A 4.5 kg battery lies on a steel deck inside a mobile robot. Two of these parts hold it down and sideways; other parts stop its ends.

- Battery: 160 mm wide and 110 mm high, with edges rounded to 6 mm. It must slide out lengthwise while this part stays in place.
- Deck: M4 threads 96 mm to each side of the battery's middle line, for button-head screws 8 mm long.
- Motor drivers start 118 mm from that line.
- For repairs the robot may be laid on its side, and each part then carries 22 N.
- Needed: 240 a year, without special tooling.

Holding down, holding sideways and letting the battery slide all fit one shape: a hat of folded sheet that the battery passes under. It is laser-cut from 2 mm mild steel, folded four times and powder-coated.

Inside, it is 161 mm wide and 111 mm high. That is 1 mm over the battery each way, enough to slide and too little to rattle far. The bends have a 2 mm inside radius, well within the battery's 6 mm edges.

The feet end 104 mm from the middle, 14 mm short of the drivers, with one 4.5 mm hole each. The strap is 24 mm wide. If one leg took all 22 N at half height, the 1.2 N m would give about 93 MPa across the foot's hole, against a yield of 235.

The model, in CadQuery:

```python
"""Battery strap."""

import cadquery as cq

SIDES = (1, -1)  # the robot's left, its right; its front is -y
CLEAR = {3: 3.4, 4: 4.5, 5: 5.5, 6: 6.6, 8: 9}  # clearance holes, ISO 273


def both(*spots):
    """Each spot on the left, and its twin on the right."""
    return [(side * x, y) for x, y in spots for side in SIDES]


BATTERY = (160, 260, 110)
STRAP_T = 2
STRAP_W = 24
STRAP_FOOT = 104
STRAP_SCREW_X = 96
STRAP_PLAY = 1

leg = (BATTERY[0] + STRAP_PLAY) / 2  # the legs' insides
height = BATTERY[2] + STRAP_PLAY  # the underside of the top

strap = (
    cq.Workplane("XZ")
    .polyline(
        [
            (-STRAP_FOOT, 0),
            (-leg, 0),
            (-leg, height),
            (leg, height),
            (leg, 0),
            (STRAP_FOOT, 0),
            (STRAP_FOOT, STRAP_T),
            (leg + STRAP_T, STRAP_T),
            (leg + STRAP_T, height + STRAP_T),
            (-leg - STRAP_T, height + STRAP_T),
            (-leg - STRAP_T, STRAP_T),
            (-STRAP_FOOT, STRAP_T),
        ]
    )
    .close()
    .extrude(STRAP_W / 2, both=True)
)

# bends with an inside radius of one thickness
strap = (
    strap.edges("|Y")
    .filter(lambda e: abs(e.Center().x) < STRAP_SCREW_X and STRAP_T / 2 < e.Center().z < height + STRAP_T / 2)
    .fillet(STRAP_T)
)
strap = (
    strap.edges("|Y and (<Z or >Z)")
    .filter(lambda e: abs(e.Center().x) < STRAP_SCREW_X)
    .fillet(2 * STRAP_T)
)

# screw holes in the feet
strap = (
    strap.copyWorkplane(cq.Workplane("XY", origin=(0, 0, STRAP_T)))
    .pushPoints(both((STRAP_SCREW_X, 0)))
    .hole(CLEAR[4])
)

result = strap
```
